- Floor and door sill of an equipment bay in a cart's side. One bay holds a 105 kg battery, the opposite one switchgear; one design serves both.
- Datum: cart centre, x lengthwise, y outward, z from the floor's top face.
- Inner edge: welded to a beam flange that ends at y = 625.
- Cross plates stand on it, from x = ±452 to ±460.
- The battery rests on two runners, 290 mm long, at x = ±362.
- The doors close against a face at y = 980.5. A lock's cam swings behind it with its front at y = 974.8 and its tip at z = 20.
- Door jambs begin at x = ±405.5.
- Hinge lugs bolt on below with M5 screws at (±432, 930) and (±432, 955).
- In the switchgear bay an aerial's 6.35 mm barrel passes at (−408, 948).
- 48 a year.

One 5 mm S235 sheet makes both floor and sill, cut by laser with a single bend. Each battery runner brings 515 N, 90 mm from a cross plate. Over its 290 mm length that is 515 × 90 / 1,208 = 38 MPa.

The sill's outer face stands at 980.5 and its inner face at 975.5, so the cam passes with 0.7 mm to spare. It rises 30 mm above the floor, 10 mm past the cam's tip. It is 810 mm long and stops just short of the jambs.

The floor runs 10 mm past each cross plate, which leaves a ledge for the fillet weld. The M5 holes are drilled and tapped after welding, not cut by laser, so the hinges follow the finished frame. The 6.6 mm hole for the aerial becomes a drain under the battery, and one drawing covers both bays.

CAD program (CadQuery, mm):

```python
"""Bay floor. z = 0 is its underside; the top face, from which the brief counts z, is at z = 5."""

import cadquery as cq

WIDTH = 2000
BAY_HALF = 450
FRAME_BOTTOM = 95
PLATE_T = 8
WEB_T = 10
WEBS = (455, 605)  # inner faces of a box beam's two webs
BEAM_FACE, FLANGE_LAND = WEBS[1] + WEB_T, 10
BAY_WALL = BAY_HALF + 2
FLOOR_T = 5
SILL_TOP = 125
SILL_HALF = 405
DOOR_T = 2
DOOR_DEPTH = 19.5
DOOR_STOP = WIDTH / 2 - DOOR_DEPTH
PIVOT_X = 432
HINGE_BAR = 16
PIVOT_Y = WIDTH / 2 - DOOR_T - HINGE_BAR / 2
LUG_SCREWS = (-35, -60)
AERIAL_X = 408
AERIAL_OUT = 948
CLEAR = {3: 3.4, 4: 4.5, 5: 5.5, 6: 6.6, 8: 9, 10: 11, 12: 13.5, 14: 15.5, 16: 17.5}


def both(places):
    """Places and their mirror images across x = 0."""
    return [(s * x, y) for s in (-1, 1) for x, y in places]


LUG_TAPS = both([(PIVOT_X, PIVOT_Y + y) for y in LUG_SCREWS])
FLOOR_EDGE = DOOR_STOP - 2 * FLOOR_T

back, front = BEAM_FACE + FLANGE_LAND, FLOOR_EDGE - FLOOR_T
floor = (
    cq.Workplane("XY")
    .moveTo(0, (back + front) / 2)
    .rect(2 * (BAY_WALL + PLATE_T + FLANGE_LAND), front - back)
    .pushPoints([(-AERIAL_X, AERIAL_OUT)])
    .circle(CLEAR[6] / 2)  # for the aerial; under the battery it is a drain
    .pushPoints(LUG_TAPS)
    .circle(2.5)
    .extrude(FLOOR_T)
)

# the sill, behind which the lower cam locks
inner, outer = FLOOR_T, 2 * FLOOR_T
sill = (
    cq.Workplane("YZ")
    .moveTo(front, 0)
    .lineTo(FLOOR_EDGE, 0)
    .tangentArcPoint((outer, outer))
    .lineTo(DOOR_STOP, SILL_TOP - FRAME_BOTTOM + FLOOR_T)
    .hLine(-FLOOR_T)
    .lineTo(DOOR_STOP - FLOOR_T, outer)
    .tangentArcPoint((-inner, -inner))
    .lineTo(front, FLOOR_T)
    .close()
    .extrude(SILL_HALF, both=True)
)

result = floor.union(sill)
```
